A wheeled gait trainer has two upright masts. Each carries a raised horizontal band, level with the lower part of the electronics box between them.

- The mast is a square mild steel tube, 45 × 45 mm, with 4 mm outside corner radii.
- The band covers the mast's front and outer faces, and its middle is 584 mm above the floor. The inner and rear faces stay bare.
- The same piece must fit the left and the right mast.
- It carries no working load, but must not come loose when the frame is knocked or wiped.
- It is painted together with the frame.
- 200 are needed a year.

The band has to follow two faces and one corner of a steel tube and stay there for good, so it is mild steel that can be welded on before the frame is coated. It is laser-cut from 2.28 mm sheet and bent once.

The inside bend radius is 4 mm, the same as the mast's corner, so both legs lie flat on the tube. Each leg ends 4 mm short of the far face, where the flat of the tube ends. The weld at each end therefore lies where the corner begins to fall away, and doesn't reach the far face.

The strip is 16 mm tall and has no holes. Its upper and lower halves are alike, so the piece for one mast, turned over, fits the other.

CAD program (build123d, mm):

```python
"""Mast band, drawn for the right mast. Origin on the mast's axis, at the band's middle, 584 mm above the floor; the front is -x, the outer side +y."""

import math
from build123d import *

T23 = 2.28
TUBE_R = 4
MAST = 45
MAST_BAND_H = 16
X, Y, Z = (1, 0, 0), (0, 1, 0), (0, 0, 1)


def view(axis, at=0):
    """The sketch plane across an axis: (y, z) across x, (x, z) across y, (x, y) across z."""
    return {X: Plane.YZ.offset(at), Y: Plane.XZ.offset(-at), Z: Plane.XY.offset(at)}[axis]


def outline(points, plane=Plane.XY):
    """A face through the corners (a, b) or (a, b, radius)."""
    ends = []
    for before, corner, after in zip(points[-1:] + points[:-1], points, points[1:] + points[:1]):
        p, radius = Vector(corner[:2]), corner[2] if len(corner) > 2 else 0
        a, b = (Vector(before[:2]) - p).normalized(), (Vector(after[:2]) - p).normalized()
        half = math.acos(a.dot(b)) / 2
        reach, crown = radius / math.tan(half), radius / math.sin(half) - radius
        ends.append((p + a * reach, p + (a + b).normalized() * crown, p + b * reach) if radius else (p, None, p))
    edges = []
    for (start, crown, end), following in zip(ends, ends[1:] + ends[:1]):
        if crown is not None:
            edges.append(Edge.make_three_point_arc(start, crown, end))
        if (following[0] - end).length > 1e-5:
            edges.append(Edge.make_line(end, following[0]))
    return plane * Face(Wire(edges))


def beside(points, gap, closed=True):
    """The corners moved sideways by gap, to the left of their way; radii follow."""
    moved = []
    for k, corner in enumerate(points):
        p = Vector(corner[:2])
        a = (p - Vector(points[k - 1][:2])).normalized() if closed or k else None
        b = (Vector(points[(k + 1) % len(points)][:2]) - p).normalized() if closed or k < len(points) - 1 else a
        a = b if a is None else a
        q = p + Vector(-a.Y - b.Y, a.X + b.X) * (gap / (1 + a.dot(b)))
        radius = corner[2] - math.copysign(1, a.cross(b).Z) * gap if len(corner) > 2 and corner[2] else 0
        moved.append((q.X, q.Y, radius))
    return moved


def strip(line, t, radius=None):
    """The section of a sheet bent along a centre line, with that inside radius unless a corner has its own."""
    line = [line[0], *(p if len(p) > 2 else (*p, (radius or t) + t / 2) for p in line[1:-1]), line[-1]]
    return beside(line, t / 2, False) + beside(line, -t / 2, False)[::-1]


def prism(axis, points, start, end, mode=Mode.ADD):
    """Extrudes an outline along an axis."""
    extrude(outline(points, view(axis, start)), end - start, dir=axis, mode=mode)


height = MAST_BAND_H

side = (MAST + T23) / 2
with BuildPart() as part:
    prism(Z, strip([(-side, TUBE_R - MAST / 2), (-side, side), (MAST / 2 - TUBE_R, side)], T23, TUBE_R), -height / 2, height / 2)

result = part.part
```
